A robot's upper arm swings in a fork. On one side its reducer's output must be fixed to the fork's cheek, and this part joins the two.

Datum: the cheek's outer face is z = 0, and z points outward along the axis.
- Cheek: 14 mm thick, bore 130 mm with a 2.1 mm chamfer for a 1.5 mm O-ring. Ten M8 threads on a 148 mm circle, from 0°. A reamed hole for a 6 mm diamond pin at (0, -74). The flat pad is 170 mm across.
- Reducer: output face at z = -17, 118 mm across, with a centring recess 40 mm wide and 6 deep. Nine M10 threads on an 88 mm circle, from 0°. A reamed hole for a 6 mm diamond pin at (-44, 0).
- Two grease ways in the reducer at (0, ±27) must be reachable from outside, and so must an M8 screw on the axis. Grease must stay in.
- Torque: 412 N m rated, 1,029 N m peak.
- A cover leaves 40 mm of room outside the cheek.
- 800 a year.

The joint is a stepped disc: a flange on the cheek, and a floor 17 mm further in on the reducer. I turn it from C45, so both pilots and both faces run true to one axis, and blacken it.

At peak the nine M10 pass 1,029 / 0.044 = 23 kN by friction, or 2.6 kN each. The floor under their heads is 12 mm of steel. A 112 mm recess sinks their heads below the flange. The flange is 166 mm across and 10 thick, with 7 mm left under each M8 head.

The small pilot fits the reducer with 0.04 mm of play. The large one has 0.1 in the cheek, because the two centres never agree exactly. Reamed holes take both pins, which are bonded in here. Their lands stand square to the radius, so they only clock the joint and leave the centring to the pilots.

M8 threads through the floor meet the grease ways and take plugs. A 24 mm centre bore lets a key reach the axial screw, and a pressed sealing cap closes it. The grease ways also cross the flat joint between floor and reducer, which has no ring, so that face gets liquid gasket before the hub goes on.

The part in FreeCAD (millimetres):

```python
"""J2 hub."""

import math

import FreeCAD as App
import Part
from FreeCAD import Vector

FIT = 0.04
LEAD = 0.5  # lead-in chamfer
TRUNNION_FLOAT = 0.2
CLEARANCE = {3: 3.4, 4: 4.5, 5: 5.5, 6: 6.6, 8: 9, 10: 11, 12: 13}
CAP_HEAD = {3: (5.5, 2.5), 4: (7, 3), 5: (8.5, 4), 6: (10, 5), 8: (13, 6), 10: (16, 8), 12: (18, 10)}  # ISO 4762: head, key
CENTRE = (0, 0)


def polar(radius, angle, centre=CENTRE):
    return (centre[0] + radius * math.cos(math.radians(angle)), centre[1] + radius * math.sin(math.radians(angle)))


def bolt_circle(diameter, count, start=0, centre=CENTRE):
    return [polar(diameter / 2, start + 360 * k / count, centre) for k in range(count)]


def turned(profile):
    """A body of revolution from (radius, level) corners."""
    points = [Vector(r, 0, level) for r, level in profile]
    face = Part.Face(Part.makePolygon(points + points[:1]))
    return face.revolve(Vector(0, 0, 0), Vector(0, 0, 1), 360)


def hole(place, level, d, depth):
    return Part.makeCylinder(d / 2, depth, Vector(place[0], place[1], level - depth))


def through(places, level, screw, length, sink=0):
    holes = []
    for place in places:
        solid = hole(place, level - sink, CLEARANCE[screw], length - sink + 1)
        if sink:
            head = CAP_HEAD[screw][0] + 0.5 + 0.5 * (screw > 3)
            solid = solid.fuse(hole(place, level + 0.5, head, sink + 0.5))
        holes.append(solid)
    return holes


def dowel_hole(place, level, d, length):
    """Through that length."""
    return hole(place, level, d, length + 1)


HUB_PILOT, HUB_BOLTS, HUB_DOWEL = 130, bolt_circle(148, 10), (0, 74)

J2_OUTPUT_BOLTS = bolt_circle(88, 9)
J2_DOWEL = (-44, 0)
J2_GREASE_WAYS = [(0, -27), (0, 27)]
HUB_CAP = (24, 7)


def seen_from_inside(place):
    """Turns a place (x, z), with z up the robot, into this part's (x, y), whose y points down."""
    return (place[0], -place[1])


spigot = (40 - FIT) / 2
pilot = (HUB_PILOT - TRUNNION_FLOAT / 2) / 2
flange = 166 / 2
cap = HUB_CAP[0] / 2
recess = 112 / 2

piece = turned([
    # Outside, upwards
    (spigot - LEAD, -22), (spigot, -22 + LEAD), (spigot, -17),
    (pilot - LEAD, -17), (pilot, -17 + LEAD), (pilot, 0),
    (flange - LEAD, 0), (flange, LEAD), (flange, 10 - LEAD), (flange - LEAD, 10),
    # Inside, downwards
    (recess + LEAD, 10), (recess, 10 - LEAD), (recess, -5),
    (cap + LEAD, -5), (cap, -5 - LEAD), (cap, -22 + LEAD), (cap + LEAD, -22),
])

cuts = through(HUB_BOLTS, 10, 8, 10, 3)  # Cheek screws
cuts += through(J2_OUTPUT_BOLTS, -5, 10, 12)  # Reducer screws
cuts += [hole(place, -5, 8, 15) for place in J2_GREASE_WAYS]  # Grease ports
cuts += [dowel_hole(seen_from_inside(HUB_DOWEL), 10, 6, 10), dowel_hole(J2_DOWEL, -5, 6, 12)]

result = piece.cut(cuts)
Part.show(result)
```
